Body of a pneumatic collision sensor. It holds 6.2 bar under a disc until a crash unseats it. Datum: cover joint, z = 0, tool side up; angles from +x.

- Disc: 43 mm across, flat to 40, seals at z = 7 on 34 mm diameter, tilts 5 degrees. Its 19.5 mm stem flange passes upwards.
- Cover: spigot 45.9 by 2.5, O-ring 47 x 1.5, M3 screws at 18° + 60°k and a 2.5 mm dowel at 0°, on a 57 circle.
- Robot bolts: M3 from above, same circle, 45° + 60°k.
- Three M4 x 0.5 ball-end screws, 6 long, radius 13.5, at 300°, 70° and 192°, tips at z = 6, lockable from the side.
- Switch block, 32 wide, at x = -32.5, needs chamber air: O-ring 8.5 x 1 at y 2.4, z 7.85; M2.5 screws at y ±12.7, z 6.2.
- Air: one M5 and one 10-32 port; venting must outrun supply.
- A 30 mm clamp ring dips to z = 13.7, over a 36 mm foam collar.
- 600 a year.

The disc's seat decides how this part is made. Bore, seal ring and land must be true to each other, so I turn them in one chucking from 7075-T6 bar, then mill the rest, hard anodise it and lap the ring.

The ring is 1 mm wide on 34 mm. A land 0.1 mm behind it meets the tilting disc at 2.3 degrees and spares the lapped edge. The 43.3 mm bore leaves the disc 0.15 mm all round.

The opening is 20 mm, just enough for the 19.5 mm flange. Around it a 4.7 mm end wall carries the three locator threads, inside the seal ring where they cannot leak. Side holes at z = 10.2 meet them for locking.

Each port narrows to a 1 mm orifice, so the supply cannot keep up with an open seal. The O-ring gland is 1.15 mm deep and squeezes the cord by 23 %. A 38 mm recess, 3 mm deep, takes the foam and lets the clamp ring dip in. Two tangents run from the round body to a 32 mm flat for the switch block.

CAD program (build123d, mm):

```python
"""Housing."""

import math
from build123d import *

BODY_D = 65
HOUSING_H = 15
EDGE = 0.6  # chamfer on the body's outer edges
LEAD = 0.3  # lead-in on bores and spigots
BREAK = 0.2  # seams and the mouths of small holes
FLAT_W = 32  # the flat that carries the switch block, tangent to the body
BOLT_CIRCLE = 57
BOLTS, BOLT_ANGLE = 6, 45
BOLT_HOLE, BOLT_CBORE = 3.4, 5.7  # for ISO 4762 M3 screws into the robot's adapter
BOLT_CBORE_DEPTH = 8
MARK_ANGLE = 300  # the alignment line, by which the home position is read
MARK_W, MARK_DEPTH = 1, 0.45
MARK_R = 22  # inner end of the line on the housing's face
RECESS_D = 38  # round the foam collar
RECESS_DEPTH = 3
BORE_D = 43.3
SEAL_Z = 7  # plane of the metal seal
SEAL_D, SEAL_W, SEAL_H = 34, 1, 0.3  # raised seal ring
LAND_STEP, SEAL_FLANK = 0.1, 30  # the land outside the ring takes the disc from 2.3 degrees of tilt on, and so the crash load
OPENING_D = 20  # passes the stem's flange and the vented air
PILOT_D, PILOT_DEPTH = 46, 2.7  # seat of the cover's spigot
COVER_RING_D, COVER_RING_CORD = 47, 1.5  # O-ring
COVER_GLAND = 1.15  # squeezes it by 23 %
PORT_Z = 5.8
PORTS = [(247.5, 5, 0.8, 4.2), (272.5, 4.83, 0.794, 4.05)]  # angle, thread, pitch, tap drill: M5 (ISO 261), 10-32 UNF
SPOT_D, SPOT_DEPTH = 10.5, 1
PORT_THREAD, PORT_DRILL = 6.2, 7.5  # depths under the spot face
ORIFICE_D = 1  # throttles the supply, so that under 0.05 bar stays in the tripped chamber
SENSOR_WAY_D = 1.5  # from the chamber to the flat
LOCATOR_R = 13.5
LOCATOR_TURNS = (0, 130, 252)  # from the alignment line
LOCATOR_D = 4
LOCK_Z = 10.2
LOCK_SCREW_D = 2.5
LOCK_CBORE = 6
LOCK_CBORE_DEPTH = 3.5
LOCK_THREAD = 5.7
COVER_SCREWS, COVER_SCREW_ANGLE = 6, 18
COVER_SCREW_D = 3
COVER_THREAD, COVER_DRILL = 5.2, 6.5  # depths in the housing
COVER_DOWEL_D, COVER_DOWEL_L, COVER_DOWEL_ANGLE = 2.5, 6, 0  # clocks the cover
DOWEL_SLIP = 0.03
REAM_SHORT = 0.6  # a blind hole is drilled so much deeper than it is reamed
BLOCK_H = 11.5
LID_T = 1.5
BLOCK_SCREW_D = 2.5
BLOCK_SCREW_Y, BLOCK_SCREW_Z = 12.7, 4.2
BLOCK_THREAD, BLOCK_DRILL = 6.9, 7.8  # depths in the housing
SWITCH_FLOOR = 3.3
SENSOR_RING_D, SENSOR_RING_CORD, SENSOR_GLAND = 8.5, 1, 0.75  # O-ring in the housing's flat
SWITCH_T = 5.1
SENSOR_Y = 2.4  # centre of that O-ring, from the middle of the flat
PITCH = {2: 0.4, 2.5: 0.45, 3: 0.5}
BODY_R = BODY_D / 2
CEILING_Z = SEAL_Z + SEAL_H
LAND_Z = SEAL_Z + LAND_STEP
LAND_R = (SEAL_D + SEAL_W) / 2 + LAND_STEP / math.tan(math.radians(SEAL_FLANK))
RECESS_Z = HOUSING_H - RECESS_DEPTH
LOCK_ANGLES = [(MARK_ANGLE + turn) % 360 for turn in LOCATOR_TURNS]
BLOCK_Z = HOUSING_H - LID_T - BLOCK_H  # the block's underside on the housing
SENSOR_Z = SWITCH_FLOOR + SWITCH_T / 2
UP = (Align.CENTER, Align.CENTER, Align.MIN)
DOWN = (Align.CENTER, Align.CENTER, Align.MAX)


def polar(r, angle):
    return r * math.cos(math.radians(angle)), r * math.sin(math.radians(angle))


def radial(angle, r, z):
    """A place on the body's side whose own z points outward and whose own y points up."""
    return Location(Plane(origin=(*polar(r, angle), z), x_dir=(*polar(1, angle + 90), 0), z_dir=(*polar(1, angle), 0)))


def tap_drill(d):
    return round(d - PITCH[d], 2)


def half_section(points):
    """A turned part's half section from (radius, height) corners."""
    with BuildSketch(Plane.XZ) as section:
        Polygon(*points, align=None)
    return section.sketch


def housing_outline():
    corner = Vector(-BODY_R, FLAT_W / 2)
    tangent = polar(BODY_R, 180 - 2 * math.degrees(math.atan2(FLAT_W / 2, BODY_R)))
    with BuildSketch() as outline:
        with BuildLine():
            Polyline(tangent, corner, (corner.X, -corner.Y), (tangent[0], -tangent[1]))
            ThreePointArc((tangent[0], -tangent[1]), (BODY_R, 0), tangent)
        make_face()
    return outline.sketch


gland_r = COVER_RING_D / 2 + COVER_RING_CORD
seal_in, seal_out = (SEAL_D - SEAL_W) / 2, (SEAL_D + SEAL_W) / 2
with BuildPart() as housing:
    extrude(housing_outline(), amount=HOUSING_H)
    chamfer(housing.edges().group_by(Axis.Z)[-1], EDGE)
    chamfer(housing.edges().group_by(Axis.Z)[0], BREAK)
    # O-ring gland, pilot, chamber, land, seal ring, opening and the collar's recess
    revolve(half_section([
        (0, 0), (gland_r, 0), (gland_r, COVER_GLAND), (PILOT_D / 2 + LEAD, COVER_GLAND), (PILOT_D / 2, COVER_GLAND + LEAD),
        (PILOT_D / 2, PILOT_DEPTH), (BORE_D / 2 + LEAD, PILOT_DEPTH), (BORE_D / 2, PILOT_DEPTH + LEAD), (BORE_D / 2, LAND_Z),
        (LAND_R, LAND_Z), (seal_out, SEAL_Z), (seal_in, SEAL_Z), (seal_in - SEAL_H, CEILING_Z),
        (OPENING_D / 2 + LEAD, CEILING_Z), (OPENING_D / 2, CEILING_Z + LEAD), (OPENING_D / 2, RECESS_Z),
        (RECESS_D / 2, RECESS_Z), (RECESS_D / 2, HOUSING_H - LEAD), (RECESS_D / 2 + LEAD, HOUSING_H), (0, HOUSING_H)]), Axis.Z, mode=Mode.SUBTRACT)
    with Locations((0, 0, HOUSING_H)), PolarLocations(BOLT_CIRCLE / 2, BOLTS, BOLT_ANGLE):
        CounterBoreHole(BOLT_HOLE / 2, BOLT_CBORE / 2, BOLT_CBORE_DEPTH)
        CounterSinkHole(BOLT_HOLE / 2, BOLT_CBORE / 2 + BREAK, BOLT_CBORE_DEPTH, 90)
    with PolarLocations(BOLT_CIRCLE / 2, COVER_SCREWS, COVER_SCREW_ANGLE):
        Hole(COVER_SCREW_D / 2, COVER_THREAD)
        Hole(tap_drill(COVER_SCREW_D) / 2, COVER_DRILL)
    with Locations(Location((*polar(BOLT_CIRCLE / 2, COVER_DOWEL_ANGLE), 0), (180, 0, 0))):
        CounterSinkHole((COVER_DOWEL_D + DOWEL_SLIP) / 2, COVER_DOWEL_D / 2 + LEAD, COVER_DOWEL_L / 2 + 2 * REAM_SHORT, 90)
    # Locators, and the lock screw and pin that meet each from the side; the third screw lies under the switch block
    for angle in LOCK_ANGLES:
        with Locations((*polar(LOCATOR_R, angle), RECESS_Z)):
            Hole(LOCATOR_D / 2, RECESS_Z - SEAL_Z)
        with Locations(radial(angle, BODY_R - LOCK_CBORE_DEPTH, LOCK_Z)):
            Cylinder(LOCK_CBORE / 2, 2 * LOCK_CBORE_DEPTH, align=UP, mode=Mode.SUBTRACT)
            Cylinder(LOCK_SCREW_D / 2, LOCK_THREAD, align=DOWN, mode=Mode.SUBTRACT)
            Cylinder(tap_drill(LOCK_SCREW_D) / 2, BODY_R - LOCK_CBORE_DEPTH - LOCATOR_R, align=DOWN, mode=Mode.SUBTRACT)
    for angle, thread, _, drill in PORTS:
        with Locations(radial(angle, BODY_R - SPOT_DEPTH, PORT_Z)):
            Cylinder(SPOT_D / 2, 2 * SPOT_DEPTH, align=UP, mode=Mode.SUBTRACT)
            Cylinder(thread / 2, PORT_THREAD, align=DOWN, mode=Mode.SUBTRACT)
            Cylinder(drill / 2, PORT_DRILL, align=DOWN, mode=Mode.SUBTRACT)
            Cylinder(ORIFICE_D / 2, BODY_R - BORE_D / 2, align=DOWN, mode=Mode.SUBTRACT)
    # The flat: O-ring gland, passage to the sensor, two tapped holes
    with Locations(Pos(0, SENSOR_Y) * radial(180, BODY_R, BLOCK_Z + SENSOR_Z)):
        Hole(SENSOR_RING_D / 2 + SENSOR_RING_CORD, SENSOR_GLAND)
    with Locations(radial(180, BODY_R, PORT_Z)):
        Hole(SENSOR_WAY_D / 2, BODY_R - BORE_D / 2 + 1)
    with Locations(radial(180, BODY_R, BLOCK_Z + BLOCK_SCREW_Z)), GridLocations(2 * BLOCK_SCREW_Y, 0, 2, 1):
        Hole(BLOCK_SCREW_D / 2, BLOCK_THREAD)
        Hole(tap_drill(BLOCK_SCREW_D) / 2, BLOCK_DRILL)
    # Alignment line: across the face, and down the side from the lock screw
    with BuildSketch(Plane.XY.offset(HOUSING_H)):
        SlotCenterPoint(polar(BODY_R, MARK_ANGLE), polar(MARK_R, MARK_ANGLE), MARK_W)
    extrude(amount=-MARK_DEPTH, mode=Mode.SUBTRACT)
    with BuildSketch(Plane(radial(MARK_ANGLE, BODY_R, 0))):
        SlotCenterPoint((0, (LOCK_Z + MARK_W) / 2), (0, MARK_W), MARK_W)
    extrude(amount=-MARK_DEPTH, mode=Mode.SUBTRACT)

result = housing.part
```
